Above the circuit boards of a small quadcopter, a cover has to carry a 3.3 g radio receiver through bumps of 10 g. It sits on four 7 mm threaded standoffs on a 30.5 mm square, whose lower 3.2 mm are already filled by screws from below, and is held by M3 x 5 screws from above. Measured from the centre of that square, x forward, duct walls stand 24.3 mm out on each diagonal; the receiver covers x = -12 to 15 and y = -15.3 to 2.7, its 1.8 mm wide cable tie must pass down at (-5.3, 4.4) and return round the cover's edge beside the receiver, and two M3 nylon screws that carry nothing sit at (±10, 7.4). The yearly need is 250.

The load is tiny, 0.0033 kg × 98 m/s² = 0.3 N, so the screws decide the thickness. In 2 mm sheet an M3 x 5 screw reaches 3 mm into its standoff and ends 0.8 mm from the screw below. In 1 mm sheet the two would meet before the head clamped.

Phenolic laminate is drilled and routed to shape. The plate is 31 mm wide, which puts its edge at y = -15.5, just outside the receiver, for the tie. Ears reach out round the four standoffs, with corners of 2.5 mm radius centred on the screws. They end 24.1 mm from the centre, 0.2 mm short of the duct walls; a square corner would hit them.

Three more 3.2 mm holes take the tie and the two nylon screws. The two side edges run straight between the ears, from x = -9.7 to 9.7, so the tie, which spans x = -6.2 to -4.4, bears on the edge beside the receiver over its whole width. With a notch 9 mm long and 2.5 mm deep in the middle, that edge would end at x = -5.1, where the notch's rounded corner begins. Then 0.7 mm of the tie's 1.8 mm would have no edge to bear on, and it could slip into the notch and go slack. Nothing has to pass there, so neither edge is notched.

CAD program (build123d, mm):

```python
"""Top plate."""

from math import cos, radians, sin
from build123d import *

PLATE_CORNER = 2
M3_CLEAR = 3.2
STACK = 30.5
POST_D = 5
TOP_T = 2
TOP_W = 31  # the edge runs straight under the receiver's tie
ORANGE_X, ORANGE_Y = 10, 7.4
RX_TIE_X, RX_TIE_Y = -5.3, 4.4  # its hole in the top plate


def polar(r, angle):
    return r * cos(radians(angle)), r * sin(radians(angle))


def stack_holes():
    return GridLocations(STACK, STACK, 2, 2)


def round_corners(outline, inside, outside):
    """Fillets the inside and the outside corners of a sketch's outer outline."""
    face = outline.face()
    hollow, proud = [], []
    for v in face.outer_wire().vertices():
        around = sum(face.is_inside(Vector(v) + Vector(polar(0.2, a))) for a in range(5, 360, 10))
        if around != 18:
            (hollow if around > 18 else proud).append(v)
    fillet(hollow, inside)
    fillet([v for v in outline.vertices() if any((Vector(v) - Vector(p)).length < 1e-4 for p in proud)], outside)


ear, edge = STACK / 2 + POST_D / 2, TOP_W / 2
quarter = [(ear, ear), (ear - POST_D, ear), (ear - POST_D - (ear - edge), edge)]
half = quarter + [(-x, y) for x, y in quarter[::-1]]
with BuildPart() as plate:
    with BuildSketch() as outline:
        Polygon(*half, *[(-x, -y) for x, y in half], align=None)
        fillet(outline.vertices().filter_by(lambda v: abs(v.X) > ear - 0.1), POST_D / 2)
        round_corners(outline, PLATE_CORNER, 1)
    extrude(amount=TOP_T)
    with stack_holes():
        Hole(M3_CLEAR / 2)
    with Locations((ORANGE_X, ORANGE_Y), (-ORANGE_X, ORANGE_Y), (RX_TIE_X, RX_TIE_Y)):
        Hole(M3_CLEAR / 2)

result = plate.part
```
